A benchtop laboratory shaker weighs 164 kg loaded and stands on a low frame. This part ties the frame's two side tubes together, once at the front and once at the rear. Positions are x from the middle and z up from the bench.

- The side tubes are mild steel box section, 40 mm high with their tops at z = 130 mm. Their inner faces stand at x = ±441 mm.
- The cabinet's flat floor plate lies on top of all the tubes.
- Two bearers end against it at x = ±115 mm. Assume that they bring in the whole weight, shared by front and rear: 402 N at each bearer.
- At the front, a cover strip lies against it and is held by two M6 screws at x = ±422 mm, z = 110 mm.
- One piece must serve both places; 1,600 are needed a year.

The part is a beam between two steel tubes, so it is S235 box section, sawn square to 882 mm and welded in. It is powder coated with the finished frame.

The section is 50 x 40 x 3 mm, laid with the 40 mm upright so that its top is level with the side tubes and the floor plate lies flat. Each bearer pushes 326 mm from the end: 402 N x 326 mm = 131 N m. On a section modulus of about 5,800 mm³ that is 23 MPa, a tenth of the steel's yield, and the middle sinks by less than half a millimetre.

Two 8 mm holes go through one wall only, for M6 weld nuts. They lie 19 mm from the ends, where a nut can be put inside before the side tubes close the section. The rear tube is turned round and its holes stay empty. In both places they vent a tube whose ends are welded shut.

The part in CadQuery (millimetres):

```python
"""Cross tube, as it lies at the front. The origin is its centre, 110 mm above the bench; -Y points to the front."""

import cadquery as cq

WELD_NUT = {4: 6, 6: 8}
TUBE_W = 50
TUBE_H = 40
TUBE_WALL = 3
TUBE_R = 5
LEG_X = 466
FASCIA_SCREW_X = 422


def tube(w, h, wall, radius, length):
    outer = cq.Workplane("XY").box(length, w, h).edges("|X").fillet(radius)
    inner = (
        cq.Workplane("XY")
        .box(length, w - 2 * wall, h - 2 * wall)
        .edges("|X")
        .fillet(radius - wall)
    )
    return outer.cut(inner)


screw_holes = (
    cq.Workplane("XZ")
    .pushPoints([(-FASCIA_SCREW_X, 0), (FASCIA_SCREW_X, 0)])
    .circle(WELD_NUT[6] / 2)
    .extrude(TUBE_W / 2)
)

result = tube(TUBE_W, TUBE_H, TUBE_WALL, TUBE_R, 2 * LEG_X - TUBE_W).cut(screw_holes)
```
